Each end of a manipulator's two steel links turns on a 25 mm pin, and this part is the hub that holds the bearings and is fixed across the link's side plates, 3.4 to 7.9 mm thick. From the joint's centre, the cheeks that hold the pin stand 65.5 mm out on each side; inside each come 0.25 mm of play, a thrust washer with a 44 mm flange 5.25 mm thick and a 32.02 mm spigot 3 mm long, and then a drawn cup needle bearing, 32 mm outside and 20 mm long. The pull on the joint reaches 16 kN, the two joints of a link must be parallel and 1,100 mm apart, and the yearly need is 240.

The cheeks and washers set the length: 131 - 2 x (5.25 + 0.25) = 120 mm. The outside is free, and I take 53 mm. The wall is then 10.5 mm, enough to weld to and still bore afterwards, and the end face supports the whole 44 mm washer flange.

S355 welds to the side plates without special care. The piece is turned from tube, so little is cut away. One straight bore of 31.98 mm runs right through. It presses on the needle cups by 0.02 mm and on the washer spigots by 0.04 mm, and it keeps both bearings in line. Each bearing takes about 8 kN.

Welding would pull a finished bore out of place. Both hubs of a link are therefore bored and reamed in one jig after welding, which also sets the 1,100 mm. Chamfers of 0.8 mm lead the cups in.

CAD program (CadQuery, mm):

```python
"""Link boss. The pin's axis is z, and one end face lies on z = 0, so the joint's centre is at z = 60."""

import cadquery as cq

NEEDLE_PRESS = 0.02
NEEDLE = (25, 32, 20)  # HK2520-2RS
BOSS_D = 53
BOSS_L = 120

outside = BOSS_D
bore = NEEDLE[1] - NEEDLE_PRESS
length = BOSS_L
edge = 0.8

result = (
    cq.Workplane("XY")
    .circle(outside / 2)
    .circle(bore / 2)
    .extrude(length)
    .faces("<Z or >Z")
    .edges()
    .chamfer(edge)
)
```
